This is the output-end bracket of a 2 kW servo motor, 20,000 a year; from the mounting plane (z = 0, output side positive) and the shaft axis, it offers the machine a 130 mm square face, a 110 h7 spigot 5 mm high and four 9 mm holes on a 145 mm circle at the corners. At z = -14 it closes a housing with a 119 H7 bore 6 mm deep (its mouth recessed 2 mm wide and 1.15 mm deep for a 1.5 mm O-ring that lies on the flange's register), drawn up by four M5 bolts at (-35, 57) and its quarter turns, with tips at z = -1; it holds a 52 x 15 bearing from z = -21 to -6, a 40 x 7 shaft seal from -2.5 to 4.5, and a tapped clamp plate behind the bearing, with M4 x 25 screws at (±30.5, 0) and 4.9 mm notches at (0, ±30.5). The bearing brings 880 N radial and 400 N axial, the housing 28.6 N m, and the winding fills radii 36 to 55.5 up to z = -18.

The face, the joint and both seats have to run true to one axis, while the rest only links them. So the flange is die-cast in A380 and turned on both sides.

- The register is 118.96 mm across and 5.5 mm long, a close sliding fit that stops short of the housing's step.
- The bearing seat's floor is at z = -6, but its hub ends at -20.7. The ring stands 0.3 mm proud, so the clamp plate presses on the ring and not on the hub.
- A 4 mm web joins hub and rim, with eight ribs 10 mm high behind it, clear of the winding.
- The mounting face is cored 9 mm deep round the bolt bosses, which avoids thick sections in the casting.
- Two cast pegs take the plate's notches and place it before its screws go in.
- Counterbores 2 mm deep seat the M4 screws on sealing washers and keep their heads below the spigot's end.
- The M5 threads get 13 mm of engagement, 2.6 diameters, which suits aluminium.

The part in CadQuery (millimetres):

```python
"""Front flange."""

from math import cos, radians, sin, tan
import cadquery as cq

stock = 0.5  # machining stock on the die castings
nose = 0.4  # radius of turned inside corners
lead_in = 0.5
cast_radius = 1
draft_out, draft_in = 1.5, 3
clearance_hole = {3: 3.4, 4: 4.5, 5: 5.5}
flange_size, flange_thick, flange_corner, flange_edge = 130, 14, 9, 2
mount_circle, mount_hole = 145, 9
spigot_d, spigot_high = 109.98, 5  # 110 h7
register_d, register_long, register_play = 119, 5.5, 0.04  # the middle of H7/g6
register_inner_r, register_lead_in = 56.3, 0.7
flange_web = (-3, 1)  # rear and front face of the web
spigot_inner_r, seal_hub_r, front_hub_r = 50.5, 24.5, 30
rib_thick, flange_ribs, flange_rib_top = 2.5, 8, -13
face_pocket_deep, face_wall, mount_boss_r, tie_boss_wide = 9.5, 3, 7.3, 8.4
seal = (24, 40, 7)  # bore, outside, width
seal_z, seal_shoulder_d = -2.5, 36
front_bearing = (25, 52, 15, 33.6)  # 6205: bore, outside, width, inner ring
front_bearing_z = -21
bearing_play = 0.02
bearing_nip = 0.3
retainer_screw_r, retainer_ear_r, retainer_seat_z, retainer_seat_d = 30.5, 5, -1, 9.525
retainer_peg_r = 2.3
retainer_peg_high = 2.5
face_half = 41
tie_bolt_at = (-35, 57)


def slope(angle):
    return tan(radians(angle))


def turn(point, angle):
    x, y, a = point[0], point[1], radians(angle)
    return (x * cos(a) - y * sin(a), x * sin(a) + y * cos(a))


def pinwheel(*points):
    """The points on all four sides."""
    return [turn(p, 90 * side) for side in range(4) for p in points]


def bend_arc(before, point, after, radius):
    """Start, middle and end of the arc that rounds the corner at point."""
    back, on = ((p - point).normalized() for p in (before, after))
    half = back.getAngle(on) / 2
    return [point + back * (radius / tan(half)), point + (back + on).normalized() * (radius / sin(half) - radius), point + on * (radius / tan(half))]


def corner_arc(before, corner, after):
    """The arc at a corner (u, v, radius); the point alone if it is sharp."""
    before_v, corner_v, after_v = (cq.Vector(p[0], p[1]) for p in (before, corner, after))
    return bend_arc(before_v, corner_v, after_v, corner[2]) if len(corner) > 2 else [corner_v]


def outline(points, plane="XY"):
    """A closed wire through corners (u, v) or (u, v, radius)."""
    arcs = [corner_arc(points[k - 2], points[k - 1], p) for k, p in enumerate(points)]
    wire = cq.Workplane(plane).moveTo(arcs[-1][-1].x, arcs[-1][-1].y)
    for k, arc in enumerate(arcs):
        if (arcs[k - 1][-1] - arc[0]).Length > 1e-6:
            wire = wire.lineTo(arc[0].x, arc[0].y)
        if len(arc) == 3:
            wire = wire.threePointArc((arc[1].x, arc[1].y), (arc[2].x, arc[2].y))
    return wire.close()


def turned(points):
    """A section (r, z) revolved about Z."""
    return outline(points, "XZ").revolve(360, (0, 0, 0), (0, 1, 0))


def turned_away(contour, beyond):
    """All between a turned contour and the plane z = beyond."""
    return turned([*contour, (contour[-1][0], beyond), (contour[0][0], beyond)])


def placed(shape, points, z):
    """Copies of a shape at the points, at height z."""
    return cq.Workplane(origin=(0, 0, z)).pushPoints(points).eachpoint(lambda loc: shape.moved(loc), True)


def rib(long, high):
    """A cast rib along X that hangs from z = 0, with draft and rounded roots."""
    top, foot = rib_thick / 2, rib_thick / 2 + slope(draft_in) * high
    half = [(top, high, 0.8), (foot, 0, cast_radius), (foot + 1.5, 0), (foot + 1.5, -0.5)]
    section = outline([*half, *[(-y, *rest) for y, *rest in reversed(half)]], "YZ")
    return section.extrude(long / 2, both=True).rotate((0, 0, 0), (1, 0, 0), 180).val()


def boss(radius, high):
    """A cast boss that hangs from z = 0."""
    foot = radius + slope(draft_out) * high
    solid = turned([(0, high), (radius, high), (foot, 0, cast_radius), (foot + 1.5, 0), (foot + 1.5, -0.5), (0, -0.5)])
    return solid.rotate((0, 0, 0), (1, 0, 0), 180).val()


def pocket(face, deep):
    """A cored pocket with draft and a rounded floor, down from its face."""
    mouth = face.outerWire()
    floor = mouth.offset2D(-slope(draft_in) * deep, "intersection")[0].translate(cq.Vector(0, 0, -deep))
    return cq.Workplane(obj=cq.Solid.makeLoft([mouth, floor], True)).faces("<Z").edges().fillet(0.5)


tie_bolts = pinwheel(tie_bolt_at)
mount_holes = pinwheel(turn((mount_circle / 2, 0), 45))
retainer_screws = [(retainer_screw_r, 0), (-retainer_screw_r, 0)]
retainer_pegs = [turn(p, 90) for p in retainer_screws]
register_r = (register_d - register_play) / 2


def register_contour(radius, face, way):
    """A bracket's joint face and plain register, from outside in; way is the side on which the housing lies."""
    end = face + way * register_long
    return [(flange_size * 0.7, face), (radius, face, nose), (radius, end - way * register_lead_in), (radius - slope(20) * register_lead_in, end), (register_inner_r - 2, end)]


front_seat_r = (front_bearing[1] + bearing_play) / 2
front_seat_floor = front_bearing_z + front_bearing[2]
front_hub_end = front_bearing_z + bearing_nip
retainer_peg_end = front_bearing_z - retainer_peg_high
flange_register = register_contour(register_r, -flange_thick, -1)
flange_bearing_seat = [(front_seat_r + lead_in, front_hub_end), (front_seat_r, front_hub_end + lead_in),
                       (front_seat_r, front_seat_floor, nose), (front_seat_r - 3, front_seat_floor), (front_seat_r - 3, front_seat_floor + 1, nose),
                       (seal_shoulder_d / 2, front_seat_floor + 1), (seal_shoulder_d / 2, seal_z + 1), (seal_shoulder_d / 2 - 2, seal_z + 1)]
flange_face = [(flange_size * 0.7, 0), (spigot_d / 2, 0, nose), (spigot_d / 2, spigot_high - lead_in), (spigot_d / 2 - lead_in, spigot_high), (spigot_inner_r - 1, spigot_high)]
flange_seal_seat = [(seal_hub_r + 1, spigot_high), (seal[1] / 2 + slope(20), spigot_high), (seal[1] / 2, spigot_high - 1), (seal[1] / 2, seal_z, nose), (seal_shoulder_d / 2 - 2, seal_z)]
flange_parting = -flange_thick - stock
flange_shut_off = seal_z + stock


def flange_casting():
    front, lean = spigot_high + stock, slope(draft_in)
    register_end, hub_end = flange_parting - register_long, front_hub_end
    web_rear, web_front = flange_web
    casting = (
        cq.Workplane(origin=(0, 0, flange_parting))
        .sketch().rect(flange_size, flange_size).vertices().fillet(flange_corner).finalize()
        .extrude(flange_thick + 2 * stock, taper=draft_out)
        .faces(">Z").edges().fillet(flange_edge)
    )
    # the mounting face is cored out round the bolt bosses
    pockets = (
        cq.Sketch()
        .rect(flange_size - 2 * face_wall, flange_size - 2 * face_wall).vertices().fillet(flange_corner - face_wall).reset()
        .circle(spigot_d / 2 + face_wall + stock, mode="s")
        .parray(mount_circle / 2, 45, 360, 4).circle(mount_boss_r, mode="s").reset()
        .parray(mount_circle / 2 - 10, 45, 360, 4).rect(20, 2 * face_wall, mode="s").reset()
        .push(tie_bolts[::2]).rect(tie_boss_wide, 30, mode="s").reset()
        .push(tie_bolts[1::2]).rect(30, tie_boss_wide, mode="s").reset()
        .clean()
    )
    for face in pockets:
        corners = [v for v in face.Vertices() if max(abs(v.X), abs(v.Y)) < flange_size / 2 - face_wall - 0.1 or min(abs(v.X), abs(v.Y)) < face_half]
        casting = casting.cut(pocket(face.fillet2D(1.3, corners), face_pocket_deep).translate((0, 0, stock)))
    # spigot and register
    casting = casting.union(turned([(0, front), (spigot_d / 2 + stock, front), (spigot_d / 2 + stock + lean * spigot_high, stock), (0, stock)]))
    casting = casting.union(turned([(0, flange_parting), (register_r + stock + lean * register_long, flange_parting), (register_r + stock, register_end), (0, register_end)]))
    # the web between rim and hub
    deep = front - web_front
    casting = casting.cut(turned([(spigot_inner_r + lean * deep, front), (spigot_inner_r, web_front, 1.5), (seal_hub_r + lean * deep, web_front, 1.5), (seal_hub_r, front)]))
    deep = web_rear - register_end
    casting = casting.cut(turned([(register_inner_r, register_end), (register_inner_r - slope(2) * deep, web_rear, 1.5), (0, web_rear), (0, register_end)]))
    deep = web_rear - hub_end
    casting = casting.union(turned([(0, hub_end), (front_hub_r, hub_end), (front_hub_r + slope(draft_out) * deep, web_rear, 1.5), (front_hub_r + 4, web_rear), (0, web_rear + 1)]))
    for places, radius in ((retainer_screws, retainer_ear_r - 0.7), (retainer_pegs, retainer_peg_r + 1)):
        casting = casting.union(placed(boss(radius, deep), places, web_rear))
    # two pegs centre and clock the bearing retainer
    peg = cq.Solid.makeCone(retainer_peg_r - 0.2, retainer_peg_r, hub_end - retainer_peg_end)
    casting = casting.union(placed(peg, retainer_pegs, retainer_peg_end))
    web_rib = rib(register_inner_r - front_hub_r + 1.5, web_rear - flange_rib_top)
    casting = casting.union(
        cq.Workplane(origin=(0, 0, web_rear))
        .polarArray((front_hub_r + register_inner_r) / 2, 180 / flange_ribs, 360, flange_ribs)
        .eachpoint(lambda loc: web_rib.moved(loc), True)
    )
    # cored seats and holes
    seat, step, floor, throat = front_seat_r - 0.3, front_seat_r - 3 - stock, front_seat_floor - stock, seal_shoulder_d / 2 - stock
    casting = casting.cut(turned([(0, hub_end), (seat, hub_end), (seat - slope(2.5) * (floor - hub_end), floor, 0.7), (step + 0.3, floor), (step, floor + 1),
                                  (throat + 0.3, floor + 1), (throat, flange_shut_off),
                                  (seal[1] / 2 - 0.8, flange_shut_off, cast_radius), (seal[1] / 2 - 0.3, front), (0, front)]))
    casting = casting.cut(placed(cq.Solid.makeCone(mount_hole / 2 - 0.9, mount_hole / 2 - 0.3, flange_thick + 2 * stock), mount_holes, flange_parting))
    casting = casting.cut(placed(cq.Solid.makeCone(1.35, 1.95, flange_thick + 2 * stock), tie_bolts, flange_parting))
    casting = casting.cut(placed(cq.Solid.makeCone(1.5, 2, 9), retainer_screws, web_front - 9))
    return casting


flange = flange_casting()
for contour, beyond in ((flange_register, -30), (flange_bearing_seat, -30), (flange_face, 10), (flange_seal_seat, 10)):
    flange = flange.cut(turned_away(contour, beyond))
flange = (
    flange.copyWorkplane(cq.Workplane(origin=(0, 0, spigot_high)))
    .pushPoints(mount_holes).hole(mount_hole)
    .pushPoints(tie_bolts).hole(5)
    .pushPoints(retainer_screws).cboreHole(clearance_hole[4], retainer_seat_d, spigot_high - retainer_seat_z)
)

result = flange
```
